The torch lifter of a cutting machine is an upright box, and this part closes its top and holds its walls square. From the axis of the lifting screw, the back plate's face is 44 mm behind and is fixed with two M5 screws 36 mm to either side; the sheet side walls lie 53 mm out, each with M4 screws 20 mm ahead of and behind the axis, and the sheet front lies 44 mm ahead with M4 screws 30 mm to either side. All these screws enter at one height, 6 mm below the top. A motor 42 mm in diameter, held from below, stands up through the part on the axis, and its lead needs a 9 mm bush 32 mm to the right and 10 mm behind. Sparks fall on it, and 12 a year are wanted.

Eight screws come in from four sides, so the part needs edges thick enough for threads. Bent sheet would need a nut at each place. I mill it from 12 mm 6061 plate, 106 x 88 mm, which puts the screws in mid-thickness with 3.5 mm of metal above and below an M5 thread. The M5 holes are 15 mm deep and the M4 holes 12 mm.

Milling also gives square edges, and these align the sheet walls.

The motor's bore is 44 mm, 1 mm clear all round, because the motor is held elsewhere and must not be pushed aside here. It has a 0.5 mm chamfer at its top. Between the bore and the 9 mm lead hole 7 mm of metal remain. The two front corners are rounded to 3 mm to clear the bends of the side walls.

The part in OpenSCAD (millimetres):

```openscad
// Lifter roof.

$fn = 96;

BOTH = [-1, 1];
LEAD_IN = 0.5;  // chamfer at the mouth of a seat
LIFT_W = 106;
LIFT_D = 88;
END_T = 12;
END_SCREW_X = 36;
SIDE_SCREW_Y = 20;
FRONT_SCREW_X = 30;
Z_MOTOR_D = 42;
ROOF_BORE = Z_MOTOR_D + 2;
LEAD_HOLE = 9;
ROOF_HOLE = [32, 10];
CORNER_R = 3;
EPS = 0.01;

// Round cutter that goes up from the origin and opens the face there.
module hole(d, depth) {
    translate([0, 0, -EPS])
        cylinder(d = d, h = depth + EPS);
}

// Bored or reamed through hole that goes down from the origin, with a lead-in.
module seat(d, depth) {
    r = d / 2;
    rotate_extrude()
        polygon([
            [0, -depth - EPS],
            [r, -depth - EPS],
            [r, -LEAD_IN],
            [r + LEAD_IN + EPS, EPS],
            [0, EPS]
        ]);
}

// Plate outline with its two front corners rounded.
module outline() {
    hull() {
        for (s = BOTH)
            translate([s * (LIFT_W / 2 - CORNER_R), -LIFT_D / 2 + CORNER_R])
                circle(r = CORNER_R);
        translate([-LIFT_W / 2, -LIFT_D / 2 + CORNER_R])
            square([LIFT_W, LIFT_D - CORNER_R]);
    }
}

module lifter_end() {
    difference() {
        linear_extrude(height = END_T)
            outline();

        for (s = BOTH) {
            translate([s * END_SCREW_X, LIFT_D / 2, END_T / 2])
                rotate([90, 0, 0])
                    hole(5, 15);
            translate([s * FRONT_SCREW_X, -LIFT_D / 2, END_T / 2])
                rotate([-90, 0, 0])
                    hole(4, 12);
            for (k = BOTH)
                translate([s * LIFT_W / 2, k * SIDE_SCREW_Y, END_T / 2])
                    rotate([0, -s * 90, 0])
                        hole(4, 12);
        }
    }
}

difference() {
    lifter_end();
    translate([0, 0, END_T])
        seat(ROOF_BORE, END_T);
    translate(ROOF_HOLE)
        hole(LEAD_HOLE, END_T + EPS);  // motor lead
}
```
